A hand lever swings 60° about an upright pivot to lift a laboratory column by 155 mm, and a fixed plate must lock it in steps of no more than 10 mm of lift, both ends included. Taking the pivot and the bench as datums, the lever carries a 4 mm upright pin at 134 mm radius, a spring holds the lever's top face up against the plate at 11 mm, and the pin then stands 2.5 mm higher; the plate hangs from two bosses of the base, tapped M4, whose faces are 14 mm up, at 163 mm radius and 35.8° either side of mid-swing. If the gas spring that balances the column fails, 87 N at 148 mm radius comes on the pin, in a fume hood with solvent vapour; plan for 3,000 a year.

The pin needs a row of accurate notches in a hard-wearing edge. Laser-cut S355 gives that in one flat piece, zinc plated against the damp and the vapour.

There are 21 notches at 3°, so each step lifts 155 / 20 = 7.75 mm. Steps of 4° would give 10.3 mm, which is too much. Each notch is 4.3 mm wide, 0.15 mm clear on each side of the pin, and is open toward the pivot.

The 3 mm sheet fills the height between lever and bosses, and the pin's 2.5 mm stays within it. A failed gas spring puts 87 x 148 / 134 = 96 N on one tooth. The tooth is 2.85 mm wide at its root, 2.6 mm from the pin's centre, so it sees 96 x 2.6 / 4.06 = 61 MPa, well below the steel's 355 MPa.

Behind the notches a 14.4 mm wide arc remains, with two ears out to the bosses.

CAD program (CadQuery, mm):

```python
"""Notch plate. The lever's pivot is at DISC_AT, mid-swing points to -Y, and z = 0 is the plate's underside, 11 mm above the bench."""

from math import cos, degrees, radians, sin
import cadquery as cq


def polar(r, angle, about=(0, 0)):
    return about[0] + r * cos(radians(angle)), about[1] + r * sin(radians(angle))


STROKE = 155
SWING = (-24, 36)
NOTCHES = 21
LIFT_RATE = STROKE / (SWING[1] - SWING[0])
DRUM_R = degrees(LIFT_RATE)
ROPE_Y = 136
DISC_AT = (117, ROPE_Y - DRUM_R)
PAWL_R = 134
RACK_R = 163
RACK_ANGLE = 35.8
RACK_SCREWS = [polar(RACK_R, side * RACK_ANGLE - 90, DISC_AT) for side in (-1, 1)]
STEEL_T = 3

half = (SWING[1] - SWING[0]) // 2

rack = (
    cq.Workplane("XY")
    .moveTo(*polar(PAWL_R - 2.5, -90 - RACK_ANGLE, DISC_AT))
    .threePointArc(polar(PAWL_R - 2.5, -90, DISC_AT), polar(PAWL_R - 2.5, RACK_ANGLE - 90, DISC_AT))
    .lineTo(*polar(151, RACK_ANGLE - 90, DISC_AT))
    .threePointArc(polar(151, -90, DISC_AT), polar(151, -90 - RACK_ANGLE, DISC_AT))
    .close()
    .extrude(STEEL_T)
)

for side in (-1, 1):  # ears, out to the base's bosses
    along = polar(1, side * RACK_ANGLE - 90)
    ear = (
        cq.Workplane(cq.Plane(origin=(*DISC_AT, 0), xDir=(*along, 0), normal=(0, 0, 1)))
        .center((PAWL_R + 2 + RACK_R + 7) / 2, 0)
        .rect(RACK_R + 7 - (PAWL_R + 2), 16)
        .extrude(STEEL_T)
        .edges("|Z")
        .fillet(3)
    )
    rack = rack.union(ear)

notches = (
    cq.Workplane("XY", origin=(*DISC_AT, 0))
    .polarArray(PAWL_R - 1.4, -90 - half, 2 * half, NOTCHES)
    .rect(8, 4.3)
    .extrude(STEEL_T)
)
screws = cq.Workplane("XY").pushPoints(RACK_SCREWS).circle(4.5 / 2).extrude(STEEL_T)

result = rack.cut(notches).cut(screws)
```
